Two slotted light sensors mark the ends of a carriage's travel, and this piece, hung under the carriage, must break each beam when the carriage is 92 mm from its middle position. The sensors' centres are 216 mm apart along the travel; their slots are 6 mm wide, open 33 mm below the carriage's underside and end 39 mm below it. Two M4 threads in that underside lie 10 mm to one side of the slots' centre plane, 20 mm apart along the travel and evenly about the middle. It meets dry chips but no load, and 100 are made a year.

The length comes first: 216 / 2 − 92 = 16 mm to each side of the middle, so the blade is 32 mm long.

It is one piece of 1 mm stainless 304, laser cut with a single bend. Thin sheet leaves 2.5 mm to each wall of the slot, enough for the play of the screw holes. The leg reaches 37.5 mm down. That puts it 4.5 mm into the slot and keeps it 1.5 mm off the bottom.

The foot is 16 mm wide and has two 4.5 mm holes, 10.5 mm from the leg's outer face, which centres the blade in the slots. The inside of the bend has a 1 mm radius, equal to the sheet's thickness.

CAD program (build123d, mm):

```python
"""Sensor flag, drawn upside down: the foot's face at z = 0 lies against the carriage's underside, and the leg points up."""

from build123d import *

CLEAR = {2: 2.2, 3: 3.4, 4: 4.5, 5: 5.5, 6: 6.6}
FLAG_SCREW_X, FLAG_SCREW_YS = 78, (-10, 10)
SHEET_T, BEND_R = 1, 1
SENSOR_X = 68
FLAG_L, FLAG_DROP, FLAG_FOOT = 32, 37.5, 16
FLAG_X = SENSOR_X - SHEET_T / 2
DOWN = (Align.CENTER, Align.CENTER, Align.MAX)


def drilled(d, depth, lead_in=0):
    Cylinder(d / 2, depth, align=DOWN, mode=Mode.SUBTRACT)
    if lead_in:
        Cone(d / 2, d / 2 + lead_in, lead_in, align=DOWN, mode=Mode.SUBTRACT)


def angle_section(foot, leg, wall, radius=0):
    """An angle with its heel on the Y axis: the foot runs along X, the leg up Z."""
    with BuildSketch(Plane.XZ) as section:
        Polygon((0, 0), (foot, 0), (foot, wall), (wall, wall), (wall, leg), (0, leg), align=None)
        if radius:
            fillet(section.vertices().sort_by_distance((wall, wall, 0))[0], radius)
            fillet(section.vertices().sort_by_distance((0, 0, 0))[0], radius + wall)
    return section.sketch


with BuildPart() as flag:
    extrude(angle_section(FLAG_FOOT, FLAG_DROP, SHEET_T, BEND_R), FLAG_L / 2, both=True)
    with Locations([(FLAG_SCREW_X - FLAG_X, y, SHEET_T) for y in FLAG_SCREW_YS]):
        drilled(CLEAR[4], SHEET_T)

result = flag.part
```
